Two battery packs stand on the floor of our robot, plugged onto connectors, under one flat hatch. On stairs they would hop off their contacts. We want something between hatch and pack that keeps them down: two per pack, four per robot, 160 a year.

From the middle of a pack's top:
- The top is 132 × 78 mm. A finger well with the pull strap takes up the middle 64 × 58 mm and must stay free.
- With the hatch screwed shut, its underside is 4 mm above the pack.

Each pack weighs 1.4 kg. Heights vary by some tenths of a millimetre. The space is dry, and the hatch comes off at every battery change, so nothing loose, please.

Packs of slightly different height under a rigid hatch call for something soft. A pad of foam sheet, 6 mm thick, is squeezed to 4 mm when the hatch closes. A pack 0.3 mm low still squeezes it by 28%.

The foam must be a firm one. Upholstery foam, at some 4 kPa, would push on a pack with 11 N, less than the pack's own weight of 14 N. So we take closed-cell EPDM sponge, ASTM D1056 grade 2A2, which gives at least 35 kPa when squeezed by 25%. On two pads of 14.2 cm² each that is 99 N, seven times the pack's weight, so it still presses when the robot bounces.

Beside the finger well, each end of the pack offers a band 34 mm wide. The pad is 24 × 60 mm, so it sits there with 10 mm to spare across its width and never covers the strap. One at each end keeps the pack from rocking off its connector.

It is cut by laser, which needs no die. Order the sponge without neoprene, which some blends contain and which gives off hydrogen chloride in the beam. The corners are rounded to 5 mm, since sharp ones peel first once the pad is glued to the hatch. Glued there, it comes away with the hatch and can't get lost.

The model, in build123d:

```python
"""Battery pad."""

from types import SimpleNamespace as Sizes
from build123d import *

GASKET = Sizes(free=0.5, fitted=0.4)
BATTERY = Sizes(x=141, y=50.5, size=(132, 78, 91), r=10, play=0.5, pad=(24, 60, 6), pads=(-48, 48))
ADD = Mode.ADD
CUT = Mode.SUBTRACT


def outline(*corners):
    """A polygon; a third number rounds that corner."""
    with BuildSketch() as s:
        Polygon(*[c[:2] for c in corners], align=None)
        for x, y, r in (c for c in corners if len(c) == 3):
            fillet(s.vertices().sort_by_distance((x, y, 0))[0], r)
    return s.sketch


def oblong(x0, x1, y0, y1, r=0):
    return outline(*[(x, y, r) if r else (x, y) for x, y in ((x0, y0), (x1, y0), (x1, y1), (x0, y1))])


def centred(size, r=0):
    return oblong(-size[0] / 2, size[0] / 2, -size[1] / 2, size[1] / 2, r)


def pad(sketch, a, b, plane=Plane.XY, mode=ADD):
    """Extrudes a sketch between two levels above a plane."""
    extrude(plane.offset(min(a, b)) * sketch, abs(b - a), dir=plane.z_dir, mode=mode)


def pocket(sketch, a, b, plane=Plane.XY):
    pad(sketch, a, b, plane, CUT)


def make_gasket(sketch, *openings, thick=GASKET.free):
    with BuildPart() as p:
        pad(sketch, 0, thick)
        for opening in openings:
            pocket(opening, 0, thick)
    return p.part


result = make_gasket(centred(BATTERY.pad, 5), thick=BATTERY.pad[2])
```
